- Lifts one corner of a 50 g toy quadcopter, turning clockwise seen from above. An opposite-handed propeller of the same colour serves the other two corners.
- Lift: 12.5 g at about 26,000 rpm and 21 g at about 34,000 rpm, where the motor gives 1.0 mN m.
- Datum: top face of the motor can, on its axis. The shaft is 1.0 mm across and ends at 5.5 mm. A fixed cap reaches 1.0 mm.
- It turns in a 46 mm bore, under a guard whose bars are 6.7 mm above the datum at the bore's wall and higher inward.
- A parent changes it by hand without tools, and must be able to tell the hand. Motors for this hand have a 1.2 mm dimple in the foot below.
- It hits walls and furniture often.
- 400,000 a year.

Frequent knocks call for PP, which bends where a stiffer plastic would snap. Two blades, 42 mm across, leave 2 mm to the bore. The blade is widest, 7.3 mm in plan, at two thirds of the radius, and the pitch is about 22 mm over the outer half. Lift at these speeds is still to be tested.

At 34,000 rpm the tips run at 75 m/s. A blade of about 0.08 g then pulls with 12 N on a root of about 3 mm², or 4 MPa, so thickness is set by moulding: about 0.75 to 1.05 mm, with edges of 0.62 mm that the melt can fill. The mould parts along the twist of the blades.

The bore is 0.95 mm, gauged to 0.90 to 0.97, so it always grips the shaft; how easily it pulls off is to be tested. It is 4.2 mm deep and stops on the shaft's end, which keeps the hub 0.3 mm above the cap however hard it is pressed. A 0.6 mm vent lets the air out.

A pip under each blade matches the dimple in the foot.

The model, in build123d:

```python
"""Propeller CW. The origin is the middle of the hub's underside, 1.3 above the top face of the motor can.
CAP_TOP, MOTOR_Z, HUB_Z and BLADE_Z are heights above the ground the quadcopter stands on."""

import functools
import math
from build123d import *

WALL = 0.8                          # PP mouldings
DRAFT = 1.0
HUB_PRESS = 0.05
CAP_TOP = 26.8
MOTOR_L = 16.0
SHAFT_D = 1.0
SHAFT_OUT = 5.5
MOTOR_PLAY = 0.2                    # under the cap
MOTOR_Z = CAP_TOP - WALL - MOTOR_PLAY - MOTOR_L
HUB_D, HUB_Z, HUB_H, BLADE_Z, HUB_VENT = 3.8, 27.1, 5.3, 29.8, 0.6
HUB_SEAT = MOTOR_Z + MOTOR_L + SHAFT_OUT - HUB_Z    # the shaft's end stops the hub here, 0.3 above the cap
MARK_D, MARK_H = 1.2, 0.2           # a pip under each clockwise blade, and a dimple in the foot of its pod
BLADE = [(1.0, 3.0, 1.9, 1.05), (3.5, 4.5, 2.25, 1.0), (7.0, 5.9, 2.3, 0.95), (10.5, 6.9, 2.15, 0.9), (14.0, 7.3, 1.85, 0.9),
         (17.0, 6.8, 1.45, 0.88), (19.0, 5.5, 1.05, 0.85), (20.3, 3.6, 0.65, 0.82), (21.0, 1.2, 0.2, 0.75)]
CAMBER = 0.06                       # of the width
BLADE_EDGE = 0.62                   # a round nose and a blunt tail, so that the melt fills them


def tan(degrees):
    return math.tan(math.radians(degrees))


def turned(*corners):
    """A solid of revolution about z, from corners (r, z)."""
    with BuildPart() as body:
        with BuildSketch(Plane.XZ):
            with BuildLine():
                Polyline(*corners, close=True)
            make_face()
        revolve(axis=Axis.Z)
    return body.part


def post(d, z0, z1, draft=DRAFT):
    """A round post or pin, d across at z0, that narrows toward z1."""
    return turned((0, z0), (d / 2, z0), (d / 2 - abs(z1 - z0) * tan(draft), z1), (0, z1))


def propeller(hand):
    """Two blades on a hub; hand 1 lifts when it turns anticlockwise seen from above, -1 when clockwise."""
    with BuildPart() as blade:
        for r, width, rise, thick in BLADE:
            with BuildSketch(Plane.YZ.offset(r)):
                def face(u, off):
                    """A point u of the way from the middle to the leading edge, off the cambered mean line."""
                    return hand * u * width / 2, BLADE_Z - HUB_Z + u * rise / 2 + CAMBER * width * (1 - u ** 2) + off

                nose = 1 - BLADE_EDGE / width
                stations = ((-1, BLADE_EDGE), (-0.1, thick), (nose, BLADE_EDGE))
                upper, lower = ([face(u, side * t / 2) for u, t in stations] for side in (1, -1))
                with BuildLine():
                    Spline(*upper)
                    ThreePointArc(upper[-1], (hand * width / 2, face(nose, 0)[1]), lower[-1])
                    Spline(*lower[::-1])
                    Line(lower[0], upper[0])
                make_face()
        loft()
        if hand < 0:
            r, width, _, thick = BLADE[3]
            with Locations((r, 0, BLADE_Z - HUB_Z + CAMBER * width)):
                add(post(MARK_D + 0.3, 0, -thick / 2 - MARK_H, 15))
    with BuildPart() as prop:
        waist, bore, vent = BLADE_Z - HUB_Z, (SHAFT_D - HUB_PRESS) / 2, HUB_VENT / 2
        add(turned((0, 0), (HUB_D / 2 - 0.05, 0), (HUB_D / 2, waist), (HUB_D / 2 - 0.05, HUB_H), (0, HUB_H)).rotate(Axis.Z, 90))
        fillet(prop.edges().sort_by(Axis.Z)[-1], 0.7)
        with PolarLocations(0, 2):
            add(blade.part)
        add(turned((0, 0), (bore + 0.25, 0), (bore, 0.35), (bore, HUB_SEAT), (vent, HUB_SEAT), (vent, HUB_H), (0, HUB_H)), mode=Mode.SUBTRACT)
    return prop.part


@functools.cache
def make_propeller_cw():
    return propeller(-1)


result = make_propeller_cw()
```
